In a spectrophotometer's cell holder, a glass cell 12.5 mm square and 45 mm tall is lowered by hand into a pocket. We need the spring that pushes it sideways against a reference wall.

Heights are from the pocket's floor, depths from the wall that carries the spring.
- Carrying wall: flat from 12.9 mm up to its top edge at 35.5 mm. It has an M2 thread at 16 mm height; the screw's head is 4 mm across and 1.6 mm high.
- Beside it, a rib 1.8 mm proud runs upright, its flank 4.35 mm from the thread's axis. A moving jaw comes within 9.5 mm of that flank.
- Seated, the cell's face is 2.1 mm from the wall. A knock can push it back to the rib.
- Push on the seated cell: 1 to 3 N.
- The cell enters and leaves from above and must not catch.
- Spilt samples, wiping with water or 70% ethanol, 0 to 50 °C.
- 1,000 a year.

The spring has only 2.1 mm of depth and must give a light push, so I use a thin bowed leaf. It is laser cut from hard 301 strip, which resists water and ethanol, and then bent.

- **Bow:** two 20° slopes meet at a crest 2.6 mm from the wall, so a seated cell presses it in by 0.5 mm. The upper tip rests on the wall below its top edge, so the cell's foot meets a slope and no free end.
- **Force:** the strip is 0.1 x 8.5 mm and spans 14.4 mm from its first bend, where the wall backs it, to the tip. 110 x 190,000 x 0.00071 x 0.52 / 14.4³ gives about 2.6 N.
- **Stress:** with the cell against the rib the force is about 4.1 N. 3/16 x 4.1 x 14.4 / 0.0142 = 780 MPa, below hard 301's yield of over 900.
- **Fixing:** one 2.1 mm hole in a flat 6.5 mm long. The screw's head stands 1.7 mm from the wall, 0.1 mm less than the rib. The leaf's edge runs 0.1 mm from the rib, which stops it turning.
- **Bends:** the inside radius is 1 mm, ten thicknesses, which suits hard strip.

The part in OpenSCAD (millimetres):

```openscad
// Side leaf spring. Y points up from its lower end, 13 mm above the pocket's floor;
// z = 0 is the face of the carrying wall.

$fn = 96;

clear_m2 = 2.1;
// a bow, its tip on the wall
leaf_t = 0.1;
leaf_w = 8.5;
leaf_r = 1;
leaf_runs = [6.5, 7, 7.19];
leaf_bends = [20, -40];
// heights of the lower end and the screw, from 16.5 mm below the pocket's floor
leaf_h = 29.5;
leaf_screw_h = 32.5;

bend_steps = 16;
eps = 0.01;

// Stations [point, heading] along the middle line, from the end of run i on.
function middle(p, heading, runs, bends, r, i = 0) =
    let (q = p + runs[i] * [cos(heading), sin(heading)])
    i == len(bends) ? [[q, heading]] :
    let (
        side = sign(bends[i]),
        centre = q + side * r * [-sin(heading), cos(heading)],
        arc = [for (k = [0 : bend_steps])
            let (a = heading + bends[i] * k / bend_steps)
            [centre + side * r * [sin(a), -cos(a)], a]]
    )
    concat(arc, middle(arc[bend_steps][0], heading + bends[i], runs, bends, r, i + 1));

function beside(stations, d) =
    [for (s = stations) s[0] + d * [-sin(s[1]), cos(s[1])]];

function reversed(v) = [for (i = [len(v) - 1 : -1 : 0]) v[i]];

// A strip along +Y with its underside on z = 0; a positive bend folds up.
module bent(start, runs, bends, r, t, width) {
    first = [start, t / 2];
    line = concat([[first, 0]], middle(first, 0, runs, bends, r + t / 2));
    rotate([90, 0, 90])
        linear_extrude(width, center = true)
            polygon(concat(beside(line, -t / 2), reversed(beside(line, t / 2))));
}

difference() {
    bent(0, leaf_runs, leaf_bends, leaf_r, leaf_t, leaf_w);
    translate([0, leaf_screw_h - leaf_h, -eps])
        cylinder(d = clear_m2, h = leaf_t + 2 * eps);
}
```
